- Cart end of a towing hitch: receives the drawbar, lets it tilt, and passes the pull to a steel plate on the cart's front.
- Datum: the axis of a level 15.9 mm pin, pulled out sideways by hand. The plate's face stands 30 mm behind it and measures 140 x 74 mm.
- Drawbar: 40 mm square and 43 mm wide over its bush flanges. With its end plug it reaches 25 mm behind the pin.
- The drawbar tilts 15 degrees up and down, and must be stopped there.
- The pin's head carries a 4 mm dowel, 13 mm behind the pin's axis, that keeps the pin from turning.
- Pull or push: 500 N.
- Used indoors, coupled by hand every day. 3 a year.

What the hitch needs here is a short box, open toward the robot. A 53.5 mm length of 50 x 60 x 3 mm steel tube gives it with two saw cuts. Its rear end is welded to the plate all round.

Inside, the tube is 44 mm wide, which leaves the drawbar 1 mm of side play, and 54 mm high. The mouth lies 23.5 mm ahead of the pin. At that distance the drawbar touches the upper or lower wall at 15 degrees, so the tube itself is the stop.

Behind the pin it is tight: at full tilt the plug's corner comes within 0.7 mm of the plate.

The 16 mm pin bore is reamed after welding, since weld shrinkage would pull the two walls out of line and the pin would no longer slide by hand. A 4.5 mm hole in one wall takes the dowel. At 500 N the pin presses on the walls with about 5 MPa.

CAD program (CadQuery, mm):

```python
"""Tow socket. z runs from the pin's axis to the plate on the cart, and x along the pin."""

import math
import cadquery as cq

PITCH_RANGE = 15
PIN_D = 16
YAW_ARM = (50, 60)
DRAWBAR = 40
HITCH_WALL = 3
PIN_DOWEL = 13
SOCKET_DEPTH = 30
MOUTH = ((YAW_ARM[1] / 2 - HITCH_WALL) * math.cos(math.radians(PITCH_RANGE)) - DRAWBAR / 2) / math.sin(math.radians(PITCH_RANGE))


def box_tube(w, h, wall, length, start=0):
    """Rectangular tube along z."""
    plane = cq.Workplane("XY", origin=(0, 0, start))
    outer = plane.rect(w, h).extrude(length).edges("|Z").fillet(2 * wall)
    inner = plane.rect(w - 2 * wall, h - 2 * wall).extrude(length).edges("|Z").fillet(wall)
    return outer.cut(inner)


pin_hole = cq.Workplane("YZ").circle(PIN_D / 2).extrude(YAW_ARM[0] / 2, both=True)
dowel_hole = (
    cq.Workplane("YZ", origin=(YAW_ARM[0] / 2, 0, PIN_DOWEL))
    .circle(4.5 / 2)
    .extrude(-HITCH_WALL)
)

socket = (
    box_tube(*YAW_ARM, HITCH_WALL, MOUTH + SOCKET_DEPTH, -MOUTH)
    .cut(pin_hole)
    .cut(dowel_hole)
)

result = socket
```
